Adapter wanted between an elbow motor and the seat ring behind its reducer, 500 a year. From the seat ring's face: the ring has an 82 mm bore, free to 13 mm depth, and four M5 threads on a 100 mm circle, the first at 22.5°. The motor's mounting face must lie 9 mm outside that face, so that the shaft reaches the right depth.

The motor is 60 mm square, with a 50 mm pilot 3 mm long and four M4 screws at 45° on a 70 mm circle. A hub 48 mm across is already on its shaft when the adapter goes on. Motor and adapter come off as one for service. The reducer's side is full of grease, which must not leak out. Motor torque peaks at 5 N m.

The adapter centres the motor and seals the grease, and both are round features, so it is turned from 6061 and then drilled.

The disc is 112 mm across and 9 mm thick, which puts the motor at its height. A spigot of 81.98 mm enters the seat ring by 10 mm. The 50 mm bore takes the motor's pilot and lets the 48 mm hub through with 1 mm all round.

Grease has two ways out past the adapter. A groove in the spigot holds an O-ring against the seat's bore. A step 1.15 mm deep at the mouth of the pilot bore squeezes a 1.5 mm cord by 23 % against the motor's face. The M4 threads lie inside the spigot's seal, so they are blind. Drilled through, they would leak along the screws.

The four M5 holes lie outside the motor's body. A fitter can therefore free the flange with the motor still on it.

The part in CadQuery (millimetres):

```python
"""J2 motor flange. The motor's mounting face is z = 0; the seat ring's face is z = 9, and the spigot points up into the ring."""

import cadquery as cq

SEAT_BORE = 82
FLANGE_D, FLANGE_T, FLANGE_PCD, FLANGE_SPIGOT = 112, 9, 100, 10
FLANGE_HOLE = 5.5
MOTOR_PILOT, MOTOR_PCD, MOTOR_SCREW = 50, 70, 4
PITCH = 0.7
CLOSE_FIT = 0.02
O_RING_GROOVE = 1.15
O_RING_ROOM = 1.9
SPIGOT_GROOVE = (FLANGE_T + 4, FLANGE_T + 6)


def sealed_bore(d, h):
    """A bore as a run of a profile from z = h down, with a step at z = 0 for an O-ring round the spigot that enters there."""
    r = d / 2
    return [(r + 0.5, h), (r, h - 0.5), (r, O_RING_GROOVE + 0.3), (r + 0.3, O_RING_GROOVE), (r + O_RING_ROOM, O_RING_GROOVE), (r + O_RING_ROOM, 0)]


def flange_profile():
    r, spigot, end = FLANGE_D / 2, SEAT_BORE / 2 - CLOSE_FIT / 2, FLANGE_T + FLANGE_SPIGOT
    return [(r - 0.5, 0), (r, 0.5), (r, FLANGE_T - 0.5), (r - 0.5, FLANGE_T), (spigot, FLANGE_T), (spigot, end - 0.5),
            (spigot - 0.5, end)] + sealed_bore(MOTOR_PILOT, end)


flange = cq.Workplane("XZ").polyline(flange_profile()).close().revolve(360, (0, 0, 0), (0, 1, 0))

floor, (z0, z1) = SEAT_BORE / 2 - O_RING_GROOVE, SPIGOT_GROOVE
flange = flange.cut(
    cq.Workplane("XY", origin=(0, 0, z0)).circle(SEAT_BORE / 2).circle(floor).extrude(z1 - z0)
)

flange_holes = (
    cq.Workplane("XY", origin=(0, 0, -0.5))
    .polarArray(FLANGE_PCD / 2, 22.5, 360, 4)
    .circle(FLANGE_HOLE / 2)
    .extrude(FLANGE_T + 1)
)

# Threads are plain; a blind thread is drilled three pitches deeper.
motor_taps = (
    cq.Workplane("XY")
    .polarArray(MOTOR_PCD / 2, 45, 360, 4)
    .circle(MOTOR_SCREW / 2)
    .extrude(FLANGE_T)
)
motor_cores = (
    cq.Workplane("XY")
    .polarArray(MOTOR_PCD / 2, 45, 360, 4)
    .circle((MOTOR_SCREW - PITCH) / 2)
    .extrude(FLANGE_T + 3 * PITCH)
)

result = flange.cut(flange_holes).cut(motor_taps).cut(motor_cores)
```
